- Holds one end of a bottom roller's standing shaft under the beam of a crawler track. One shape serves both ends.
- Datum: the shaft's axis and the roller's middle plane.
- Beam: a flat underside 35 mm above the axis, from 101 to 165 mm out, with M16 threads 120 mm out and 52 mm to each side of the shaft.
- Shaft: 42 mm, ending 135 mm out, with an upright 8 mm pin hole at 120 mm.
- Roller: its end face is 80 mm out; its bush flange, 66 mm in diameter and crossed by an oil groove 5.3 mm wide, ends at 81.75 mm and thrusts on this part.
- Half of a floating face seal, 92 mm outside, needs a housing 12 mm deep round that flange.
- Force: up to 46 kN upward and 11 kN sideways.
- Mud. 2,400 a year.

At 2,400 a year a die pays, and the shape suits it: a block with a round boss. C45 is drop forged with 5° of draft, then bored, faced and drilled.

The upward load presses the collar on to the beam, so its two M16 bolts only hold it against side push and the hanging weight. Their seats lie 22 mm below the mounting face.

The boss starts 82 mm out, 2 mm from the roller, and is 108 mm across at its root. That leaves about 6 mm of wall round the seal's mouth. It ends at 98 mm, 3 mm short of the beam's strip, beside which it rises. Inside the seal's groove a 66 mm nose takes the thrust. The chamfer of its bore leaves 1,901 mm², and the flange's oil groove 1,784 mm² of that: 11 kN on 1,784 mm² is 6.2 MPa.

An 8 mm hole through collar and shaft takes the pin.

The model, in FreeCAD:

```python
"""Roller collar."""

import math
import FreeCAD as App
import Part
from FreeCAD import Vector

LEAD = 1  # lead-in chamfer of bores and shaft ends
CLEAR_M16 = 17.5
SPRING_PIN_D = 8
HUB_HALF = 80
AXLE_D, THRUST_D, SEAL_D = 42, 66, 92
AXLE_HALF = 135
FACE_SEAL_DEPTH, SEAL_GAP, SEAL_RAMP, SEAL_LIP, SEAL_LIP_L, SEAL_RELIEF, SEAL_LEAD = 12, 2, 10, 0.3, 1.5, 1, 0.7  # housing of a toric face seal
AXLE_PIN_W = 120
COLLAR_IN, COLLAR_STEP, COLLAR_BOSS_D, COLLAR_TOP, COLLAR_FOOT, COLLAR_HALF, COLLAR_HUMP = HUB_HALF + SEAL_GAP, 99, 108, 35, 22, 72, 34
COLLAR_BOLT_X, COLLAR_DRAFT, COLLAR_STOCK, COLLAR_CORNER, COLLAR_SEAT_X, COLLAR_RELIEF = 52, 5, 4.5, 7, 36, 1


def outline(points, corner, z, inset=0):
    """The counterclockwise outline at height z, its corners rounded, then moved inwards by inset."""
    points = [Vector(x, y, z) for x, y in points]
    arcs = []
    for i, p in enumerate(points):
        before = p - points[i - 1]
        after = points[(i + 1) % len(points)] - p
        n1 = Vector(before.y, -before.x, 0).normalize()
        n2 = Vector(after.y, -after.x, 0).normalize()
        r = corner if before.cross(after).z > 0 else -corner  # negative in a hollow corner
        centre = p - (n1 + n2) * (r / (1 + n1.dot(n2)))
        middle = (n1 + n2).normalize()
        arcs.append([centre + n * (r - inset) for n in (n1, middle, n2)])
    edges = []
    for i, arc in enumerate(arcs):
        edges.append(Part.Arc(*arc).toShape())
        edges.append(Part.LineSegment(arc[2], arcs[(i + 1) % len(arcs)][0]).toShape())
    return Part.Wire(edges)


def turned(profile):
    """The body that a profile of (radius, z) sweeps about Z."""
    points = [Vector(r, 0, z) for r, z in profile]
    face = Part.Face(Part.makePolygon(points + points[:1]))
    return face.revolve(Vector(0, 0, 0), Vector(0, 0, 1), 360)


def rod(d, at, along, length):
    return Part.makeCylinder(d / 2, length, at, along)


def seal_housing():
    """(radius, depth) from the floor up the ramp that loads the toric ring, and over the lip that keeps it in."""
    r, lip = SEAL_D / 2, SEAL_D / 2 - SEAL_LIP
    floor_r = r - (FACE_SEAL_DEPTH - SEAL_LIP_L - SEAL_RELIEF) * math.tan(math.radians(SEAL_RAMP))
    return [(floor_r, FACE_SEAL_DEPTH), (r, SEAL_LIP_L + SEAL_RELIEF), (r, SEAL_LIP_L), (lip, SEAL_LIP_L), (lip, SEAL_LEAD), (lip + SEAL_LEAD, 0)]


def axle_seat(outer_face):
    """The shaft's bore in the collar, and the seal's housing round the nose that takes the thrust."""
    r = AXLE_D / 2
    bore = turned([(0, COLLAR_IN), (r + LEAD, COLLAR_IN), (r, COLLAR_IN + LEAD), (r, outer_face), (0, outer_face)])
    groove = [(THRUST_D / 2, 0), (THRUST_D / 2, FACE_SEAL_DEPTH), *seal_housing()]
    return [bore, turned([(r, COLLAR_IN + depth) for r, depth in groove])]


def collar_forging():
    top, seat = COLLAR_TOP + COLLAR_STOCK, COLLAR_TOP - COLLAR_FOOT - COLLAR_STOCK
    half = [(COLLAR_HALF, top), (COLLAR_HALF, seat), (COLLAR_HUMP, seat), (COLLAR_HUMP, -COLLAR_HUMP / 2), (COLLAR_HUMP / 2, -COLLAR_HUMP)]
    points = [(-x, y) for x, y in half] + half[::-1]
    slope = math.tan(math.radians(COLLAR_DRAFT))
    block = Part.makeLoft([outline(points, COLLAR_CORNER, COLLAR_STEP),
                           outline(points, COLLAR_CORNER, AXLE_HALF, (AXLE_HALF - COLLAR_STEP) * slope)], True, True)
    boss_l = COLLAR_STEP - COLLAR_IN
    boss = Part.makeCone(COLLAR_BOSS_D / 2 - boss_l * slope, COLLAR_BOSS_D / 2, boss_l, Vector(0, 0, COLLAR_IN))
    return block.fuse(boss).removeSplitter()


collar = collar_forging()
# the mounting face, and the seats of the bolts' heads
collar = collar.cut(Part.makeBox(3 * COLLAR_HALF, COLLAR_TOP, AXLE_HALF,
                                 Vector(-1.5 * COLLAR_HALF, COLLAR_TOP, COLLAR_STEP - COLLAR_RELIEF)))
for way in (1, -1):
    collar = collar.cut(rod(2 * (COLLAR_BOLT_X - COLLAR_SEAT_X), Vector(way * COLLAR_BOLT_X, COLLAR_TOP - COLLAR_FOOT, AXLE_PIN_W),
                            Vector(0, -1, 0), COLLAR_HALF))
for tool in axle_seat(AXLE_HALF):
    collar = collar.cut(tool)
for x, d in ((-COLLAR_BOLT_X, CLEAR_M16), (0, SPRING_PIN_D), (COLLAR_BOLT_X, CLEAR_M16)):
    collar = collar.cut(rod(d, Vector(x, COLLAR_TOP, AXLE_PIN_W), Vector(0, -1, 0), 2 * COLLAR_HALF))

result = collar.removeSplitter()
Part.show(result)
```
